This part holds the spring and guides the moving disc holder of a water check valve. All positions are measured downstream from the front of the check's seat.

- Seat: a neck of 34.4 mm diameter behind a shoulder at 8.5 mm. Two opposite lugs, 6.4 mm wide and 38.4 mm across, span 11.5 to 14 mm. The joint must lock and open by hand.
- Holder: 34 mm across, its rear rim at 22.1 mm when shut, with an 8 mm stem. It lifts 15 mm; its stop face then stands at 38.6 mm.
- Spring: 15.4 mm outside, 13.4 mm inside. It runs from 22.1 to 47.5 mm and gives 7 to 17 N.
- Housing: a 44 mm bore that steps to 41.6 mm at 14.5 mm. In another position, two bars 7 mm either side of the axis stop the part at 50.2 mm.
- Flow thrust: up to 105 N downstream.
- Drinking water, 0.5 to 82 °C; 20,000 a year.

The holder slides in this part, so it is moulded in acetal, which has low friction and takes up little water.

A ring of 39 mm inside and 43.6 mm outside diameter carries two lugs that hook in front of the seat's lugs. The spring pulls them together behind 0.3 mm pips. A gap of 0.5 mm at the seat's shoulder lets a hand push the pips free.

Six ribs, 2.8 mm thick, block only 17 of the 109 mm round the holder, so water leaves freely. They run straight past the open disc and turn inward behind it. The 105 N, or 17.5 N a rib, compresses their straight part to 2.7 MPa at its rear end, where draft leaves them 2.2 mm thick. The turn inward loads them far more. It carries the force 9.4 mm toward the axis; with both ends of the slope held, half that lever gives 82 N mm, which bends a section 2 mm wide and 3 mm deep to about 27 MPa. Acetal yields at about 65 MPa when cold and at roughly half that at 82 °C, so the ribs should hold against a short surge, but with little to spare in hot water. Flow can last for hours, though, and hot acetal creeps, and can break, under a lasting load well below its yield, so the sum does not show that the ribs last. A moulded cage must carry 105 N for 1,000 hours in water at 82 °C, with no crack and with the holder still sliding freely, before the part is released.

At the tail, a 2.5 mm plate takes the spring. A tube inside the spring guides the stem in an 8.3 mm bore, and its front end stops the lift at 38.6 mm. A 0.8 mm chamfer there leads the stem in. The tail ends at 50 mm and bears on the two bars.

The model, in FreeCAD:

```python
"""Cage."""

import math

import FreeCAD as App
import Part
from FreeCAD import Vector

BORE_R = 22
LAND_R = 20.8
SHOULDER_Z = 8.5
NECK_R = 17.2
LUG_Z = 11.5
DETENT = 0.3
CAGE_Z = SHOULDER_Z + 0.5
GUIDE_LEAD = 0.8
RING_R, RING_Z, CAGE_RIBS, TAIL_Z, TAIL_T, TAIL_R = (19.5, 21.8), 14.5, 6, 50, 2.5, 8.2
HUB_R = 4
HOLDER_R = 17
HOLDER_Z = 22.1
LIFT = 15

ORIGIN = Vector(0, 0, 0)
AXIS = Vector(0, 0, 1)


def spin(profile):
    """Revolves a profile of (along, radius) points."""
    points = [Vector(r, 0, z) for z, r in profile]
    return Part.Face(Part.makePolygon(points + points[:1])).revolve(ORIGIN, AXIS, 360)


def solid(outline):
    """An outline closed to its axis."""
    return [(outline[0][0], 0), *outline, (outline[-1][0], 0)]


CAGE_KNEE_Z = HOLDER_Z + LIFT - 0.5  # the ribs turn inward behind the open disc
CAGE_INSIDE = [(CAGE_Z, NECK_R + 0.4), (CAGE_KNEE_Z, HOLDER_R + 0.3), (TAIL_Z - TAIL_T, TAIL_R)]
GUIDE_Z, GUIDE_R = HOLDER_Z + 1.5 + LIFT, HUB_R + 0.15

foot = CAGE_Z
height = TAIL_Z - foot
inset = height * math.tan(math.radians(0.6))
x, y = (BORE_R - 4) / 2, 2.8 / 2
# the wedge narrows along its Y, which is then stood up along Z
rib = Part.makeWedge(-x, 0, -y, -y + inset, -x + inset, x, height, y, y - inset, x - inset)
rib = rib.rotated(ORIGIN, Vector(1, 0, 0), 90).translated(Vector(BORE_R / 2 + 2, 0, foot))
cage = Part.makeCompound([rib.rotated(ORIGIN, AXIS, 15.7 + i * 360 / CAGE_RIBS) for i in range(CAGE_RIBS)])
cage = cage.common(
    spin([(foot, TAIL_R - 0.8), (TAIL_Z, TAIL_R - 0.8), (TAIL_Z, TAIL_R + 1.8), (CAGE_KNEE_Z + 1.4, LAND_R - 0.6), (foot, LAND_R - 0.3)])
)
cage = cage.fuse(spin([(foot, RING_R[0]), (foot, RING_R[1]), (RING_Z, RING_R[1] - 0.1), (RING_Z, RING_R[0] + 0.1)]))
for (start, end), top in (((-4.6, 4), LUG_Z), ((-4.6, -3.5), LUG_Z + DETENT)):  # lugs, and the pips that lock the bayonet
    lug = Part.makeBox(6, end - start, top - foot, Vector(NECK_R - 3, start, foot))
    cage = cage.multiFuse([lug, lug.rotated(ORIGIN, AXIS, 180)])
cage = cage.cut(spin(solid(CAGE_INSIDE)))
cage = cage.fuse(
    spin([(GUIDE_Z + GUIDE_LEAD, GUIDE_R), (GUIDE_Z, GUIDE_R + GUIDE_LEAD), (GUIDE_Z, 6), (TAIL_Z - TAIL_T, 6.2), (TAIL_Z - TAIL_T, TAIL_R),
          (TAIL_Z, TAIL_R - 0.1), (TAIL_Z, GUIDE_R + 0.15)])
)

result = cage.removeSplitter()
Part.show(result)
```
